- Carries a drone's battery on top of its liquid tank. The pack slides in from the front by hand.
- Datum: the middle of the tank's top; y forward, z up.
- Pack: 4 kg, 151 x 195 x 70 mm, with a rail 3 mm wide and 8 mm high along the foot of each long side. Its rear end stops at y = -40.
- The body's underside is at z = 77.5.
- Four M4 inserts at x = ±92, y = -28 and 110 have their faces at z = 9.5 and 8.1. They may be 1.5 mm out of place. They sit in hexagonal bosses, 12 mm across flats, each on a round foot 22 mm wide and 2 mm thick. They lean 1° with the tank's top, which falls away to the front and the rear.
- The power connector floats on four grommets at x = ±20, y = -59 and -49. Their seats lie 6.8 mm above the pack's underside. Thread-forming screws of 2.9 mm hold them, and reach 7.2 mm below the seats.
- A sprung bolt, 20 x 15 mm, rises in front of the pack. It travels 5.5 mm, on a spring 22 mm long as fitted. A 6 mm stem runs down through the spring to the bolt's upper stop. A thumb pad, 12 mm wide and 3 mm thick, reaches 16 mm forward from the bolt, with its top 2.2 mm below the pack's underside. The tank's front lies behind y = 146 there, so the space below is free.
- Loads: 120 N in any direction.
- Wet, with crop chemicals.
- 10,000 a year.

Height is scarce: the pack takes 70 of 77.5 mm. So the tray hangs between the inserts, not on top of them. Four hollow feet outside its walls stand on them, and the 2.2 mm floor runs 2.5 mm above the tank. That leaves 2.8 mm over the pack.

PA6-GF30 is stiff enough for thin walls, and one moulding combines rails, stops, connector seats and latch housing. The feet have 7.5 mm holes, which let M4 screws under wide washers take up the inserts' scatter.

Three hooks on each side reach over the pack's rails with 0.4 mm of play, so 120 N upward is 20 N each. Windows in the floor under them let the mould form them without slides. The side walls spread by 4 mm over the last 15 mm to guide the pack in.

A pocket in front holds the bolt's spring and guides the bolt, with 0.5 mm of play a side when it is up and 0.4 mm when it is pressed, as both taper downward by 0.6° for the mould. It has drain holes, as it would otherwise fill with water.

Two 6 mm holes, at x = ±50, y = -54, drain the floor behind the pack. With the pack in, its rear end shuts the 60 mm gap between the two stops. Without the holes, water could stand there 11.8 mm deep, 5 mm above the connector's seats, and could only seep away under the pack.

CAD program (build123d, mm):

```python
"""Battery tray. Its four hollow feet stand on the tank's bosses.

The origin lies in the floor's underside, 2.5 mm above the brief's datum. TANK_TOP and TRAY_Z are heights above the ground.
"""

import math
from build123d import *

DRAFT = 1
CORE_DRAFT = 0.6
SHUT_OFF = 4
PILOT = 2.5
MOUNT_HOLE = 7.5  # round an M4 screw: takes up the scatter of the blown tank
TANK_TOP = 358
BOSS_H = 10
BATTERY, BATTERY_REAR, BATTERY_RIB = (151, 195, 70), -40, (3, 8)
TRAY_Z, TRAY_T, TRAY_H, TRAY_REAR, TRAY_PLAY = 360.5, 2.2, 24, -68, 0.4
TRAY_SCREWS = [(x, y) for x in (-92, 92) for y in (-28, 110)]
TRAY_HOOKS, HOOK_L, TRAY_FOOT = (-15, 55, 125), 24, 19
TRAY_FRONT = BATTERY_REAR + BATTERY[1] + TRAY_PLAY
TRAY_HALF = BATTERY[0] / 2 + BATTERY_RIB[0] + TRAY_PLAY
HOOK_Z = TRAY_T + BATTERY_RIB[1] + TRAY_PLAY
TRAY_WALL, TRAY_FLARE, HOOK_RAMP = 2.8, (4, 15), (3, 10)  # lead-ins: how far they open, over what length
DOCK_Y = -54
DOCK_SEAT = 9
DOCK_SCREWS = [(x, DOCK_Y + y) for x in (-20, 20) for y in (-5, 5)]
LATCH_W = 20
LATCH_D = 15
LATCH_TRAVEL = 5.5
LATCH_PLAY = 0.25
LATCH_FLOOR, LATCH_WALL, LATCH_WEB, LATCH_STEM, THUMB_PAD = -22, 2.4, 22, 6, (12, 16, 3)
ADD, CUT, KEEP = Mode.ADD, Mode.SUBTRACT, Mode.INTERSECT


def tan(degrees):
    return math.tan(math.radians(degrees))


REARWARD = Rot(90, 0, 0)  # x stays, y points up, z to the rear
TRAY = Pos(0, 0, TRAY_Z)
LATCH_AT = (0, TRAY_FRONT + LATCH_D / 2)
TRAY_SEATS = [Pos(x, y, TANK_TOP - abs(y) * tan(DRAFT)) * Rot(-math.copysign(DRAFT, y), 0, 0) * Pos(0, 0, BOSS_H) for x, y in TRAY_SCREWS]


def outline(points, plane=Plane.XY, r=0):
    """A sketch of a polygon, with corners of radius r."""
    with BuildSketch(plane, mode=Mode.PRIVATE) as sketch:
        Polygon(*points, align=None)
        if r:
            fillet(sketch.vertices(), r)
    return sketch.sketch


def plane_at(at):
    return at if isinstance(at, Plane) else Plane(at) if isinstance(at, Location) else Plane(Pos(*at))


def lathe(points, at=(0, 0), mode=ADD):
    """Revolves an outline of (radius, height) about the z axis of at."""
    at = plane_at(at)
    return revolve(outline(points, Plane(at.origin, x_dir=at.x_dir, z_dir=-at.y_dir)), Axis(at.origin, at.z_dir), mode=mode)


def peg(d, z0, z1, at=(0, 0), draft=0, mode=ADD):
    """A round boss of diameter d at z0, which narrows toward z1 by its draft."""
    return lathe([(0, z0), (d / 2, z0), (d / 2 - abs(z1 - z0) * tan(draft), z1), (0, z1)], at, mode)


def bore(d, z0, z1, at=(0, 0), draft=0):
    return peg(d, z0, z1, at, draft, CUT)


def prism(points, z0, z1, at=(0, 0), r=0, draft=0, mode=ADD):
    """Extrudes a polygon from z0 to z1, narrowing by its draft."""
    plane = plane_at(at).offset(z0)
    face = outline(points, plane, r).face()
    way = plane.z_dir * math.copysign(1, z1 - z0)
    return extrude(face if face.normal_at().dot(way) > 0 else -face, abs(z1 - z0), dir=way, taper=draft, mode=mode)


def rounded(block, r, end, mode=ADD):
    """Adds or cuts a block with the edges of its lowest (0) or highest (-1) face rounded."""
    block = block.solid()
    return add(block.fillet(r, block.faces().sort_by(Axis.Z)[end].edges()), mode=mode)


def oblong(w, h, x=0, y=0):
    return [(x - w / 2, y - h / 2), (x + w / 2, y - h / 2), (x + w / 2, y + h / 2), (x - w / 2, y + h / 2)]


def both_sides(points):
    """An outline from its right half."""
    return [*points, *[(-x, y) for x, y in reversed(points)]]


def holes(d, places, z0, z1, at=(0, 0)):
    with BuildSketch(plane_at(at).offset(z0), mode=Mode.PRIVATE) as sketch:
        with Locations(*places):
            Circle(d / 2)
    extrude(sketch.sketch, z1 - z0, mode=CUT)


def hook_cores():
    """The room under each hook, down through the window in the floor by which it is moulded."""
    (rise, run), half = HOOK_RAMP, HOOK_L / 2
    high = HOOK_Z + rise
    lean, inner, outer = high * tan(SHUT_OFF), TRAY_HALF - BATTERY_RIB[0] - 1, TRAY_HALF + 0.4
    section = [(-half - 0.6 - lean, 0), (half + 0.6 + lean, 0), (half + 0.6, high), (half, high), (half - run, HOOK_Z), (-half - 0.6, HOOK_Z)]
    with BuildPart() as core:
        prism(section, 0, 2 * TRAY_HALF, Plane.YZ)
        prism([(inner - lean, 0), (outer, 0), (outer - high * tan(CORE_DRAFT), high), (inner, high)], -HOOK_L, HOOK_L, Plane.XZ, mode=KEEP)
    return [Pos(0, y) * side for side in (core.part, core.part.mirror(Plane.YZ)) for y in TRAY_HOOKS]


def latch_pocket(grow):
    return oblong(LATCH_W + 2 * (LATCH_PLAY + grow), LATCH_D + 2 * (LATCH_PLAY + grow), *LATCH_AT)


def thumb_slot():
    return prism(oblong(THUMB_PAD[0] + 1, LATCH_D, y=TRAY_FRONT + LATCH_D), -THUMB_PAD[2] - LATCH_TRAVEL - 0.5, TRAY_T, draft=-SHUT_OFF, mode=Mode.PRIVATE)


def tray_plan(half, rear, past=0):
    """The walls spread at the front, to lead the battery in."""
    spread, length = TRAY_FLARE
    return both_sides([(half, rear), (half, TRAY_FRONT - length), (half + spread * (1 + past / length), TRAY_FRONT + past)])


feet = [TRAY.inverse() * seat for seat in TRAY_SEATS]
lean, (rise, run) = (TRAY_H - TRAY_T) * tan(DRAFT), HOOK_RAMP

def on_wall(edge):
    return all(abs(abs((edge @ t).X) + (edge @ t).Z * tan(DRAFT) - TRAY_HALF - TRAY_WALL) < 0.01 for t in (0, 0.5, 1))

with BuildPart() as web:
    prism(oblong(3 * LATCH_WEB, LATCH_WALL + 0.4, y=TRAY_FRONT - LATCH_WALL), 0, -LATCH_WEB, draft=DRAFT)
    peg(2 * LATCH_WEB, 0, -TRAY_FRONT, Pos(0, 0, 1) * REARWARD, mode=KEEP)
with BuildPart() as tray:
    prism(tray_plan(TRAY_HALF + TRAY_WALL, TRAY_REAR), 0, TRAY_H, r=1.2, draft=DRAFT)
    for foot in feet:
        rounded(prism(oblong(TRAY_FOOT + 2 * TRAY_T + 5, TRAY_FOOT + 2 * TRAY_T, math.copysign(2.5, -foot.position.X)), TRAY_WALL, -BOSS_H, foot, r=4.5, draft=-3, mode=Mode.PRIVATE), 3.3, -1)
    split(bisect_by=Plane.XY)
    roots = tray.edges().filter_by_position(Axis.Z, 0.1, BOSS_H + TRAY_T - 1).filter_by(on_wall)
    fillet(roots, TRAY_T / 2)
    rounded(prism(tray_plan(TRAY_HALF + lean, TRAY_REAR + TRAY_WALL, 5), TRAY_H, TRAY_T, r=2, draft=DRAFT, mode=Mode.PRIVATE), TRAY_T / 2, 0, CUT)
    prism([(TRAY_FRONT - 16, TRAY_H), (TRAY_FRONT + 1, TRAY_H), (TRAY_FRONT + 1, 8)], -2 * TRAY_HALF, 2 * TRAY_HALF, Plane.YZ, mode=CUT)
    for side in (-1, 1):
        prism(oblong(50, 2.4, side * (TRAY_HALF - 24), BATTERY_REAR - 1.2), TRAY_T, 14, draft=DRAFT)  # the battery's stop
        for y in TRAY_HOOKS:
            under = [(y - HOOK_L / 2, HOOK_Z), (y + HOOK_L / 2 - run, HOOK_Z), (y + HOOK_L / 2, HOOK_Z + rise)]
            prism([*under, *[(y, z + 2.4) for y, z in reversed(under)]], side * (TRAY_HALF - BATTERY_RIB[0]), side * (TRAY_HALF + 1), Plane.YZ)
        for y in range(-15, 140, 28):
            prism(oblong(52, 14, side * 36, y), TRAY_T, 0, r=5, draft=DRAFT, mode=CUT)
    add(hook_cores(), mode=CUT)
    for foot in feet:
        rounded(prism(oblong(TRAY_FOOT, TRAY_FOOT), 0, -BOSS_H, foot, r=2.3, draft=-3, mode=Mode.PRIVATE), TRAY_T / 2, -1, CUT)
        bore(MOUNT_HOLE, 0, 2 * BOSS_H, (foot.position.X, foot.position.Y))
    for at in DOCK_SCREWS:
        peg(6.6, TRAY_T, DOCK_SEAT, at, DRAFT)
    holes(PILOT, DOCK_SCREWS, 1.2, DOCK_SEAT)
    holes(6, [(-50, DOCK_Y), (50, DOCK_Y)], 0, TRAY_T)  # drains behind the battery
    add(web.part)
    for end in (TRAY_T, LATCH_FLOOR - LATCH_WALL):
        prism(latch_pocket(LATCH_WALL + 0.3), 0, end, r=4, draft=CORE_DRAFT)
    prism(latch_pocket(0), LATCH_FLOOR, TRAY_T, r=1.5, draft=-CORE_DRAFT, mode=CUT)
    add(thumb_slot(), mode=CUT)
    bore(LATCH_STEM + 0.8, LATCH_FLOOR - LATCH_WALL, LATCH_FLOOR, LATCH_AT)
    holes(2.5, [(-6.5, 0), (6.5, 0)], LATCH_FLOOR - LATCH_WALL, LATCH_FLOOR, LATCH_AT)  # drains

result = tray.part
```
